Hood that leads a 6.4 mm feedback cable out of a servo motor's side. Datum: midway between its two screws, on the motor's flat seat; x towards the motor's flange, z outwards, in mm.

1. M2 × 6 screws at x = 0, 5.8 either side, into threads 3 deep.
2. Cores enter the motor through a 4.8 hole at x = -0.4.
3. A 1.5 thick rubber gasket lies under the hood and must end up 1.2 thick.
4. Another outlet stands in front: its back rises from z = 4 at x = 14.8 to z = 11 at x = 21.8. The cable must clear it.
5. The cable's rubber grommet has a 7.7 neck, 1.5 long and bored 6.1, between lips of 8.8 and 8.4. Behind it sits a crimped ferrule, 2 long in all: a flange 8.2 round and 0.4 thick, then a hexagon 6.9 over its corners.
6. The hood is filled with resin from below.
7. Room: z up to 15, x from -5 to 14.
8. IP65, 40 °C air, 20,000 a year.

A cable leaving straight ahead would run into the other outlet, so the front slants and the cable rises at 45°. Its lower edge then passes about 4.9 mm clear of the neighbour's back.

The hood is moulded open side down in PBT-GF30 V0, with 1.2 mm walls. The slanted wall is 1.5 thick to fit the grommet's neck. The 7.6 mm hole squeezes the neck onto the cable. It is drilled afterwards in a jig, which saves a slanted slide in the mould.

The roof is only 8 mm high. An 11 mm round nose rises from the front to about 10.9 and makes room for grommet and ferrule. Inside, a narrow channel between the screws opens into a wider chamber in front; resin fills both.

The screws' heads sit on ears 3.6 above the seat, which leaves 2.4 mm of thread engaged. Two heels 1.2 high rest on the metal beside the screws and set the gasket's squeeze.

The part in CadQuery (millimetres):

```python
"""Encoder outlet."""

import math
import cadquery as cq

SMALL_HOLE = 2.2
DRAFT = 1
BREAK = 0.2
OUTLET_W, OUTLET_R, OUTLET_WALL, OUTLET_FRONT_T = 16, 1.5, 1.2, 1.5
OUTLET_EDGE_R, OUTLET_INSIDE_R, ROOF_R = 0.7, 0.6, 2
OUTLET_SCREW_Y = 5.8
EAR_H = 3.6
EAR_R = 2.2
HEEL_R = 2
GASKET_SEATED = 1.2
POWER_H = 11
ENCODER_BACK = -3.7
ENCODER_FRONT = 11
ENCODER_H = 8
ENCODER_SLOPE = 1.8
NOSE_X, NOSE_Z, NOSE_D, NOSE_L, NOSE_ANGLE = 6.4, 7, 11, 5, 45
LEAD_HOLE = 7.6


def polar(radius, angle):
    return radius * math.cos(math.radians(angle)), radius * math.sin(math.radians(angle))


def tan(angle):
    return math.tan(math.radians(angle))


OUTLET_HOLES = [(0, OUTLET_SCREW_Y), (0, -OUTLET_SCREW_Y)]


def outline(corners, plane="XY", z=0):
    """A closed outline through corners (u, v) or (u, v, radius)."""
    points = [c[:2] for c in corners]
    sketch = cq.Sketch().polygon(points + points[:1])
    for u, v, radius in (c for c in corners if len(c) > 2):
        sketch = sketch.reset().vertices(cq.NearestToPointSelector((u, v, 0))).fillet(radius)
    return cq.Workplane(plane, origin=(0, 0, z)).placeSketch(sketch.reset())


def both_sides(side):
    """The corners of an outline, from those on one side of the x axis."""
    return side + [(x, -y, *r) for x, y, *r in reversed(side)]


ENCODER_MOUTH = cq.Plane(
    origin=(NOSE_X, 0, NOSE_Z),
    xDir=(0, 1, 0),
    normal=(polar(1, NOSE_ANGLE)[0], 0, polar(1, NOSE_ANGLE)[1]),
)


def outlet_plan(back, front):
    return outline(both_sides([(back, -OUTLET_W / 2, OUTLET_R), (front, -OUTLET_W / 2, OUTLET_R)]), z=GASKET_SEATED)


def slots_from_the_sides(x, end_y, radius, z):
    """Two round-ended strips that come in from the sides of an outlet."""
    return (
        cq.Workplane("XY", origin=(x, 0, z))
        .rarray(1, 2 * end_y + OUTLET_W / 2, 1, 2)
        .slot2D(OUTLET_W / 2 + 2 * radius, 2 * radius, 90)
    )


def outlet_room_plan(back, front):
    """A channel between the screws, which opens into a chamber for the lead's clamp."""
    channel, chamber, clear = OUTLET_SCREW_Y - EAR_R - OUTLET_WALL, OUTLET_W / 2 - OUTLET_WALL, EAR_R + OUTLET_WALL
    side = [(back + OUTLET_WALL, -channel, OUTLET_INSIDE_R), (clear, -channel, clear - BREAK), (clear, -chamber, OUTLET_INSIDE_R),
            (front - OUTLET_FRONT_T, -chamber, OUTLET_INSIDE_R)]
    return outline(both_sides(side), z=GASKET_SEATED)


def with_ears(hood, room, back):
    """Hollows a hood, and gives it its screw seats and two heels. These limit the gasket's squeeze, and keep its front from tilting up."""
    inner, outer = OUTLET_SCREW_Y - HEEL_R, OUTLET_W / 2
    notches = slots_from_the_sides(0, OUTLET_SCREW_Y, EAR_R, EAR_H).extrude(POWER_H, taper=-DRAFT)
    heel = outline([(back, inner), (HEEL_R, inner, HEEL_R), (HEEL_R, outer), (back, outer, OUTLET_R)]).extrude(GASKET_SEATED)
    holes = cq.Workplane("XY").pushPoints(OUTLET_HOLES).circle(SMALL_HOLE / 2).extrude(2 * POWER_H, both=True)
    return hood.cut(notches).cut(room).union(heel).union(heel.mirror("XZ")).cut(holes)


def rounded_hood(back, front, roof):
    """The plan of an outlet drawn up to its roof, with the roof's rim rounded."""
    hood = outlet_plan(back, front).extrude(POWER_H, taper=DRAFT).intersect(roof.extrude(OUTLET_W, both=True))
    # the roof's edges, without those that cross it between its own faces
    return (
        hood.faces()
        .filter(lambda f: f.normalAt().z > 0.3)
        .edges()
        .filter(lambda e: abs(e.Center().y) > 1 or e.Center().z < ENCODER_H - 1)
        .fillet(OUTLET_EDGE_R)
    )


def encoder_roof(inset):
    """The encoder outlet seen from the side, with its slanted back and front."""
    back, top, slope = ENCODER_BACK - 1, ENCODER_H - inset, ENCODER_SLOPE + 1 + inset * (math.sqrt(2) - 1)
    toe = NOSE_X + NOSE_Z * tan(NOSE_ANGLE) - (OUTLET_FRONT_T / polar(1, NOSE_ANGLE)[0] if inset else 0)
    return outline([(back, 0), (toe, 0), (toe - top * tan(NOSE_ANGLE), top, 1), (back + slope, top, ROOF_R - inset), (back, top - slope)], "XZ")


def nose(diameter, start):
    """The round nose that rises from the slanted front."""
    above_ears = cq.Workplane("XY", origin=(0, 0, EAR_H)).box(60, 60, 30, centered=(True, True, False))
    return (
        cq.Workplane(ENCODER_MOUTH)
        .workplane(offset=-start)
        .circle(diameter / 2)
        .extrude(start - NOSE_L)
        .intersect(above_ears)
    )


def encoder_room():
    return (
        encoder_roof(OUTLET_WALL)
        .extrude(OUTLET_W, both=True)
        .union(nose(NOSE_D - 2 * OUTLET_WALL, OUTLET_FRONT_T))
        .intersect(outlet_room_plan(ENCODER_BACK, ENCODER_FRONT).extrude(POWER_H, taper=DRAFT))
    )


def encoder_outlet_moulding():
    hood = rounded_hood(ENCODER_BACK, ENCODER_FRONT, encoder_roof(0)).union(nose(NOSE_D, 0))
    return with_ears(hood, encoder_room(), ENCODER_BACK)


shell = encoder_outlet_moulding()
lead_hole = cq.Workplane(ENCODER_MOUTH).circle(LEAD_HOLE / 2).extrude(OUTLET_FRONT_T + 0.1, both=True)

result = shell.cut(lead_hole)
```
